Design the iron that carries the field of a two-pole universal motor, 1300 W at 230 V, in the barrel of a hand tool. Its rotor is 37 mm in diameter and 58 mm long. Round the rotor's axis, the barrel's room is 61.8 mm along the poles and 57.8 mm across them, with rounded corners; four ribs touch a 64 mm circle at 40 degrees to either side of the pole axis, and a sliding strip passes one flank 25.3 mm from the axis. Two 2.9 mm screws run lengthwise on the pole axis, 28.9 mm out. Each pole takes a coil of 88 turns of 0.75 mm enamelled wire. The field alternates at 50 Hz, and dusty cooling air flows past. Plan for 4,000 motors a year.

An alternating field needs thin sheet, so the core is a stack of 0.5 mm M400-50A laminations, stamped to one outline, interlocked and coated with epoxy. It is 58 mm long, like the rotor.

The bore is 38 mm, for a 0.5 mm air gap. The outline is about 61.4 x 50 mm. Its flats pass the strip with 0.3 mm to spare, and arcs of the 64 mm circle remain where the ribs centre it.

Each pole has a 14 mm neck and horns that taper toward their tips. The room on each side of a neck is about 85 mm², and 88 wires hold 39 mm² of copper, so the fill is just under half.

The yoke is 5.5 mm thick along the flanks. The barrel's shape trims it to about 4.6 mm beside the necks, where the field is densest. The screws pass through open notches behind the poles, where the flux divides and little iron is missed.

The part in FreeCAD (millimetres):

```python
"""Stator core."""

import math
import FreeCAD as App
import Part
from FreeCAD import Vector

BARREL = (32, 34, 10, 12, 20.5)
STACK = 58
ROTOR_D = 37
AIR_GAP = 0.5
STATOR_D = 64
STATOR_W = 50
YOKE = 5.5
POLE_NECK = 14
STATOR_SCREWS = [(0, 28.9), (0, -28.9)]
SIDES = (-1, 1)
Z = Vector(0, 0, 1)


def polar(radius, angle):
    return Vector(radius * math.cos(angle), radius * math.sin(angle), 0)


def arc(*points):
    return Part.Arc(*[Vector(x, y, 0) for x, y in points]).toShape()


def section(shape, inset=0):
    """The body's cross-section: four round corners joined by crowned sides."""
    w, h, y, z, r = shape
    flank = (z * z / (w - y - r) + w - y + r) / 2
    top = (y * y / (h - z - r) + h - z + r) / 2
    a, b = math.asin(z / (flank - r)), math.acos(y / (top - r))
    p, m, q = [Vector(y, z, 0) + polar(r - inset, angle) for angle in (a, (a + b) / 2, b)]
    edges = []
    for s in SIDES:
        edges.append(arc((s * p.x, -s * p.y), (s * (w - inset), 0), (s * p.x, s * p.y)))
        edges.append(arc(*[(s * v.x, s * v.y) for v in (p, m, q)]))
        edges.append(arc((s * q.x, s * q.y), (0, s * (h - inset)), (-s * q.x, s * q.y)))
        edges.append(arc(*[(-s * v.x, s * v.y) for v in (q, m, p)]))
    return Part.Face(Part.Wire(edges))


def block(length, width):
    """A box as high as the stack, centred on its axis."""
    return Part.makeBox(length, width, STACK, Vector(-length / 2, -width / 2, 0))


def cylinder(radius, x=0):
    return Part.makeCylinder(radius, STACK, Vector(x, 0, 0))


def screw_slot(x, y, length, width):
    """A round-ended slot along X, centred on (x, y)."""
    r = width / 2
    left, right = x - length / 2 + r, x + length / 2 - r
    wire = Part.Wire([
        Part.makeLine(Vector(left, y - r, 0), Vector(right, y - r, 0)),
        arc((right, y - r), (right + r, y), (right, y + r)),
        Part.makeLine(Vector(right, y + r, 0), Vector(left, y + r, 0)),
        arc((left, y + r), (left - r, y), (left, y - r)),
    ])
    return Part.Face(wire).extrude(Vector(0, 0, STACK))


def stator_slots():
    """The room for the field coils, on both sides of each pole's neck and behind its tapering horns."""
    slots = cylinder(STATOR_D / 2 - YOKE).common(block(STATOR_D, STATOR_W - 2 * YOKE))
    slots = slots.cut(block(STATOR_D, POLE_NECK))
    for s in SIDES:
        slots = slots.cut(cylinder(18, s * 4.5))
    return slots


core = section(BARREL, 3.3).rotated(Vector(), Z, 90).extrude(Vector(0, 0, STACK))
core = core.common(cylinder(STATOR_D / 2))
core = core.common(block(STATOR_D, STATOR_W))
# the bore's seam is turned into the gap between the horns
core = core.cut(cylinder(ROTOR_D / 2 + AIR_GAP).rotated(Vector(), Z, 90))
core = core.cut(stator_slots())
core = core.cut(block(21, STATOR_W - 2 * YOKE))  # gaps between the horns
for y, z in STATOR_SCREWS:
    core = core.cut(screw_slot(-1.1 * z, y, 9, 3.2))

result = core.removeSplitter()
Part.show(result)
```
